Close the mower's open tub, which holds electronics and cutter, against hose jets. 50,000 a year. Coordinates: x right, y forward of the drive axle, z up from 128 mm below it.

- Tub rim: corners (±116, -110), (±116, 128), (±142, 168), (±142, 380), rounded with radii of 24, 40, 40 and 26 mm. A foam seal follows it; your face sits at z 180.3.
- Screw bosses outside the seal: (±40, -120), (±126, -70), (±126, 85), (±152, 222), (±152, 312), (±114, 390), (±25, 390).
- The cutter carrier rises to z 238 within x ±48, y 89 to 213.
- Its 7.94 mm guide rods at (±38, 118) end at z 245 and need side support.
- The 7.94 mm dial shaft at (0, 71) turns, passes out and pushes up with 30 N, through a clip just under z 236. It carries a 5.5 x 1.5 mm O-ring at z 243. The cam round it, 25 mm in radius, reaches z 228.
- M12 sockets: (±30, 280), (0, 308). Vent: (86, -60).
- The outer shell's screw seats: (±111, -128, 234), (±166, 245, 213), (±60, 402, 183.3).
- Ceiling: z 251 above x ±62, y 34 to 230; elsewhere over the tub it comes down to as low as z 204.

The lid must seal flat, clear a tall carrier and hold three shafts in line. I mould it in PC-ABS, which is tough and holds its shape.

A 3 mm rim plate reaches 16 mm past the tub's outline and takes the 14 screws outside the seal. Inside it the 3.5 mm wall rises only to z 201. A turret, 124 x 196 mm, goes on to z 250 where the carrier and the cam need it, and leaves 8.5 mm above the carrier.

Two bosses under the turret's roof guide the rods in 8.09 mm bores, 7 mm deep. They end 1.5 mm above the raised carrier. The dial shaft gets a longer boss, from z 236 through the roof, and its O-ring seals in the 8.14 mm bore. Ribs to both sides and to the rear spread its upward push, which would otherwise bend the roof.

Lugs with two gussets each carry the shell. Where a seat lies high, a hollow well lets the screw in from below. The sides lean 2 to 3 degrees for the draw.

CAD program (CadQuery, mm):

```python
"""Lid."""

import math
import cadquery as cq

STOUT = 3.5
WALL = 3
RIB = 1.9
DRAFT, RIB_ROOT = 0.65, 0.9  # the radius at the roots of bosses; between walls it is half the wall
SHELL_SCREWS = [(111, -128, 234), (166, 245, 213), (60, 402, 183.3)]  # x, y, foot of the shell's boss
SHELL_LUGS = [(-66, 22, 5), (0, 24, 5), (90, 22, 7.5)]  # the lid's lug under each: the way it points, its reach from the wall, half the gap between its gussets
LUG = [(-16, -22), (9, -8, 6), (9, 8, 6), (-16, 22)]
DIAL_Y = 71
TUB = [(116, -110, 24), (116, 128, 40), (142, 168, 40), (142, 380, 26)]
RIM_Z = 178
FLANGE = 16
SEAL_GAP = 2.3
LID_Z = RIM_Z + SEAL_GAP
LID_SCREWS = [(40, -120), (126, -70), (126, 85), (152, 222), (152, 312), (114, 390), (25, 390)]
LID_LOW, LID_HIGH = 201, 250
SOCKETS, SOCKET_HOLE = {"Key": (30, 280, 0), "Charge": (-30, 280, 180), "Sensor": (0, 308, 90)}, 12.3  # in the lid: x, y, and the way each plug's lead points
TURRET = (124, 196, 20, 0, 132)
VENT = (86, -60)
GUIDE_X = 38
GUIDE_Y = 118
GLAND_Z = 236
ROD_D = 7.938
UP = cq.Vector(0, 0, 1)


def both(points):
    """Each place on the right, and its twin on the left."""
    return [(s * p[0], *p[1:]) for p in points for s in (1, -1)]


def whole(half):
    """The corners of a symmetric outline from those of its right half."""
    return [*half, *[(-p[0], *p[1:]) for p in half[::-1] if p[0]]]


def tan(degrees):
    return math.tan(math.radians(degrees))


def oblong(w, l, r, x=0, y=0):
    return [(x + i * w / 2, y + j * l / 2, r) for i, j in ((1, -1), (1, 1), (-1, 1), (-1, -1))]


def outline(corners, inset, z):
    """The edges at height z through counterclockwise corners (x, y) or (x, y, radius), drawn inset from them."""
    points = [cq.Vector(c[0], c[1], z) for c in corners]
    arcs = []
    for k, (p, corner) in enumerate(zip(points, corners)):
        a = (p - points[k - 1]).normalized()
        b = (points[(k + 1) % len(points)] - p).normalized()
        p = p + cq.Vector(-(a + b).y, (a + b).x, 0) * (inset / (1 + a.dot(b)))
        if len(corner) > 2 and corner[2]:
            r = max(corner[2] - inset * math.copysign(1, a.cross(b).z), 0.5)
            half = a.getAngle(b) / 2
            middle = p + (b - a).normalized() * (r * (1 / math.cos(half) - 1))
            arcs.append((p - a * (r * math.tan(half)), middle, p + b * (r * math.tan(half))))
        else:
            arcs.append((p,))
    edges = []
    for arc, following in zip(arcs, arcs[1:] + arcs[:1]):
        if len(arc) == 3:
            edges.append(cq.Edge.makeThreePointArc(*arc))
        edges.append(cq.Edge.makeLine(arc[-1], following[0]))
    return edges


def drafted_side(a, b):
    """The face between an edge of an outline and its fellow higher up: flat, or part of a cone."""
    if a.geomType() == "LINE":
        corners = [a.startPoint(), a.endPoint(), b.endPoint(), b.startPoint()]
        return cq.Face.makeFromWires(cq.Wire.makePolygon(corners, close=True))
    centre = a.arcCenter()
    middle = a.positionAt(0.5) - centre
    sweep = math.degrees(a.Length() / a.radius())
    cone = cq.Solid.makeCone(a.radius(), b.radius(), b.arcCenter().z - centre.z, centre, UP, sweep)
    side = cq.Workplane(obj=cone).faces("%CONE").val()
    return side.rotate(centre, centre + UP, math.degrees(math.atan2(middle.y, middle.x)) - sweep / 2)


def prism(corners, start, end, draft=0, inset=0):
    """An outline drawn out from start to end along z; with draft it narrows on the way."""
    near = outline(corners, inset, start)
    base = cq.Face.makeFromWires(cq.Wire.assembleEdges(near))
    if not draft:
        return cq.Solid.extrudeLinear(base, cq.Vector(0, 0, end - start))
    far = outline(corners, inset + abs(end - start) * tan(draft), end)
    top = cq.Face.makeFromWires(cq.Wire.assembleEdges(far))
    sides = [drafted_side(a, b) for a, b in zip(near, far)]
    return cq.Solid.makeSolid(cq.Shell.makeShell([base, top, *sides])).fix()


def pin(d, start, end, x=0, y=0, draft=0):
    """A round of diameter d at start; with draft it narrows toward end, with a negative one it widens."""
    base, way = cq.Vector(x, y, start), cq.Vector(0, 0, math.copysign(1, end - start))
    length = abs(end - start)
    if draft:
        return cq.Solid.makeCone(d / 2, d / 2 - length * tan(draft), length, base, way)
    return cq.Solid.makeCylinder(d / 2, length, base, way)


def rib(x0, x1, y0, y1, tip, root, thick=RIB):
    """A drafted rib along x or y, as thick as that at its tip."""
    return prism(oblong(abs(x1 - x0) + thick, abs(y1 - y0) + thick, 0, (x0 + x1) / 2, (y0 + y1) / 2), tip, root, -DRAFT)


def fuse(body, shapes):
    return body.newObject([body.val().fuse(*shapes).clean()])


def cut(body, shapes):
    return body.newObject([body.val().cut(*shapes).clean()])


def roots(faces):
    """The edges where something stands on these faces."""
    return [edge for face in faces.vals() for wire in face.innerWires() for edge in wire.Edges()]


def screw_well(x, y, mouth, seat, grow=0):
    """The hollow that takes a screw's head up to its seat; with grow, the wall round it."""
    return pin(9.4 + 2 * grow, seat + math.copysign(grow, seat - mouth), mouth, x, y, -1)


def lid_body(inset=0, foot=LID_Z):
    return [prism(whole(TUB), foot, LID_LOW - inset, 3, inset), prism(oblong(*TURRET), LID_LOW - 6, LID_HIGH - inset, 2, inset)]


def shell_lugs():
    """Each lug under a screw of the shell, with two gussets back to the lid's wall."""
    deck, shapes = LID_Z + WALL, []
    for (x, y, z), (way, reach, half) in zip(SHELL_SCREWS, SHELL_LUGS):
        back = -reach - 3
        if z > LID_LOW:
            edge = [(back, LID_LOW), (-4, z - 3), (0, z - 3), (0, deck - 1)]
        else:
            edge = [(back, LID_LOW), (-reach + 1, LID_LOW), (5, deck + 1), (5, deck - 1)]
        side = cq.Workplane("XZ").polyline([*edge, (back, deck - 1)]).close().extrude(20, both=True).val()
        gussets = [rib(back, edge[-1][0] - 1, v, v, max(z, LID_LOW), deck - 1).intersect(side) for v in (half, -half)]
        for s in (1, -1):
            place = cq.Location(cq.Vector(s * x, y, 0), UP, 90 + s * (way - 90))
            shapes += [shape.moved(place) for shape in (prism(LUG, LID_Z, deck), *gussets)]
    return shapes


deck, roof = LID_Z + WALL, LID_HIGH - STOUT
wells = [at for at in both(SHELL_SCREWS) if at[2] > deck + 1]

# flange, tub and turret
lid = fuse(cq.Workplane(obj=prism(whole(TUB), LID_Z, deck, inset=-FLANGE)), lid_body())
lid = lid.newObject(roots(lid.faces("+Z"))).fillet(STOUT / 2)
lid = fuse(lid, shell_lugs())
lid = fuse(lid, [shape for x, y, z in wells for shape in (screw_well(x, y, deck - 1, z - WALL, 2.2), pin(13.8, z - 1, z, x, y))])

# the hollow, rounded under both roofs
lid = cut(lid, lid_body(STOUT, LID_Z - 1))
ceilings = [face for face in lid.faces("-Z").vals() if face.Center().z > LID_LOW - STOUT - 0.1]
lid = lid.newObject([edge for face in ceilings for edge in face.outerWire().Edges()]).fillet(STOUT / 2)

# bosses for the dial's shaft and its guides
lid = fuse(lid, [pin(13, GLAND_Z, roof + 1, 0, DIAL_Y, -1)] + [pin(13, roof - 7, roof + 1, x, GUIDE_Y, -1) for x in (GUIDE_X, -GUIDE_X)])
lid = lid.newObject(roots(lid.faces("-Z").faces(">Z"))).fillet(RIB_ROOT)

ribs = [(-half, half, y, y) for half, y in ((112, -95), (138, 255), (138, 335))] + [(x, x, -106, 376) for x, in both([(66,), (106,)])]
lid = fuse(lid, [rib(*ends, LID_LOW - 8, LID_LOW - 2) for ends in ribs])
lid = fuse(lid, [rib(*ends, GLAND_Z + 1.5, roof + 1) for ends in ((-57.3, 57.3, DIAL_Y, DIAL_Y), (0, 0, 38.5, DIAL_Y))])  # they carry the dial shaft's upward push

# holes
lid = cut(lid, [screw_well(x, y, LID_Z - 1, z - WALL) for x, y, z in wells] + [pin(4.6, LID_Z - 1, z + 1, x, y) for x, y, z in both(SHELL_SCREWS)])
lid = cut(lid, [pin(4.6, LID_Z - 1, deck + 1, x, y) for x, y in both(LID_SCREWS)])
lid = cut(lid, [pin(SOCKET_HOLE, LID_LOW - 5, LID_LOW + 2, *at[:2]) for at in (*SOCKETS.values(), VENT)])
lid = cut(lid, [pin(ROD_D + 0.2, GLAND_Z - 1, LID_HIGH + 1, 0, DIAL_Y)] + [pin(ROD_D + 0.15, roof - 8, roof, x, GUIDE_Y) for x in (GUIDE_X, -GUIDE_X)])
lid = cut(lid, [cq.Solid.makeCone(5.6, 3.8, 1.8, cq.Vector(x, y, z - 1), UP) for x, y, z in ((0, DIAL_Y, GLAND_Z), (GUIDE_X, GUIDE_Y, roof - 7), (-GUIDE_X, GUIDE_Y, roof - 7))])  # lead-ins

result = lid
```
